A 400 g indoor robot runs on two endless tracks, so we need 120,000 a year. Each runs over two wheels of 25.2 mm diameter, one 25 mm wide and the driving one 21.2 mm, flush at the outer edge, with fixed centres 74 mm apart and 15.8 mm above the floor. There is no tensioner.

The driving wheel has 12 pockets, each about 1.9 mm deep, 3.3 mm long at the rim and narrowing to 2.2 mm. They are closed at one side, 3.2 mm from the track's centreline, on alternate sides. The other wheel has a central groove 2 mm deep and 6.6 mm wide at the rim. Peak drive torque is 60 mN m, both ways.

Above the top run a fixed floor lies 17.3 mm over the axles. The surfaces are hard floor and short rugs, indoors and dry. The track must grip, must not jump its pockets, and must go on by hand.

With no tensioner, the track itself must supply the tension. I use natural rubber of 60 Shore A, compression moulded as one closed band, 1.3 mm thick and 25 mm wide.

Round the wheels its mid-line measures 231 mm; it is moulded at 225 mm. The 2.7% stretch gives about 25 x 1.3 x 4.2 MPa x 0.027 = 3.7 N in each run. Peak torque is 60/13.25 = 4.5 N. Half of that comes off the slack run, which keeps 1.4 N.

There are 33 lugs at 7.0 mm fitted pitch, close to the wheel's 6.9 mm. Each is 1.8 mm high and tapers from about 5.9 x 2.7 mm, to enter the pockets and run in the groove.

Outside, cleats rise 1.9 mm in the middle and 1.1 mm at the ends. The moulded runs are straight and ease into smaller ends. With the cleats, the top run passes 1.5 mm under the fixed floor when it lies straight.

The model, in CadQuery:

```python
"""Track. The origin lies midway between the axles, at their height, with z up; the track's centreline is at x = 35.5, as x runs outward from the robot's middle."""

import math
import cadquery as cq

AXLE_Y, WHEEL_R = 37, 12.6
TRACK_X, TRACK_W, BAND_T = 35.5, 25, 1.3
CLEAT_W, CLEAT_L, CLEAT_H, CLEAT_END_H = 21, 4.6, 1.9, 1.1
TRACK_PULL, TRACK_EASE = 1, 12  # the ends are drawn unstretched, inside the wheels: 2.7 % short, so 3.7 N a run, of which the peak drive takes 2.3
LUGS = 33
LUG_W, LUG_L, LUG_H = 5.8, 2.6, 1.8
X = cq.Vector(1, 0, 0)


def sin(degrees):
    return math.sin(math.radians(degrees))


def cos(degrees):
    return math.cos(math.radians(degrees))


def track_outline(depth):
    """The unstretched band at a depth from its inner face: the runs lie at their fitted height and ease into the smaller ends."""
    radius, lean = WHEEL_R - TRACK_PULL + depth, 2 * math.degrees(math.atan2(TRACK_PULL, TRACK_EASE))
    flat, high, y, z = AXLE_Y - TRACK_EASE, WHEEL_R + depth, AXLE_Y + radius * sin(lean), radius * cos(lean)
    edges = []
    for s in (1, -1):
        corners = [(flat, high), (y, z), (AXLE_Y + radius, 0), (y, -z), (flat, -high), (-flat, -high)]
        a, b, tip, c, d, e = [cq.Vector(TRACK_X, s * p, s * q) for p, q in corners]
        edges += [
            cq.Edge.makeTangentArc(a, cq.Vector(0, s, 0), b),
            cq.Edge.makeThreePointArc(b, tip, c),
            cq.Edge.makeTangentArc(c, cq.Vector(0, -s * cos(lean), -s * sin(lean)), d),
            cq.Edge.makeLine(d, e),
        ]
    return edges


def track_block(depth):
    """The outline at a depth, filled and as wide as the track."""
    return (
        cq.Workplane("YZ", origin=(TRACK_X, 0, 0))
        .add(cq.Wire.assembleEdges(track_outline(depth)))
        .toPending()
        .extrude(TRACK_W)
        .translate((-TRACK_W / 2, 0, 0))
    )


def track_pitches():
    """A place on the band's inner face for each cleat and lug, with z pointing outward."""
    line, places = track_outline(BAND_T / 2), []
    pitch, along = sum(edge.Length() for edge in line) / LUGS, 0
    for edge in line:
        length = edge.Length()
        while along < length - 1e-6:
            point, out = edge.positionAt(along / length), X.cross(edge.tangentAt(along / length))
            places.append(cq.Plane(point - out * (BAND_T / 2), xDir=X, normal=out).location)
            along += pitch
        along -= length
    return places


def cleat_and_lug():
    foot = CLEAT_L / 2 + 0.3
    top = foot - 3 / math.tan(math.radians(75))
    section = (
        cq.Workplane("YZ", origin=(-TRACK_W / 2, 0, 0))
        .polyline([(-foot, 0.6), (foot, 0.6), (top, 3.6), (-top, 3.6)])
        .close()
        .extrude(TRACK_W)
    )
    cleat = (
        cq.Workplane("XZ", origin=(0, CLEAT_L, 0))
        .moveTo(-CLEAT_W / 2, BAND_T + CLEAT_END_H)
        .threePointArc((0, BAND_T + CLEAT_H), (CLEAT_W / 2, BAND_T + CLEAT_END_H))
        .lineTo(CLEAT_W / 2 + 0.4, 0.6)
        .lineTo(-CLEAT_W / 2 - 0.4, 0.6)
        .close()
        .extrude(2 * CLEAT_L)
        .intersect(section)
    )
    lug = (
        cq.Workplane("XY", origin=(0, 0, 0.3))
        .rect(LUG_W + 0.2, LUG_L + 0.2)
        .extrude(-LUG_H - 0.3, taper=12)
    )
    return cleat.val(), lug.val()


def make_track():
    band = track_block(BAND_T).edges("<X or >X").fillet(0.6).cut(track_block(0))
    features = cleat_and_lug()
    placed = [feature.moved(place) for place in track_pitches() for feature in features]
    return cq.Workplane(obj=band.val().fuse(*placed).clean())


result = make_track()
```
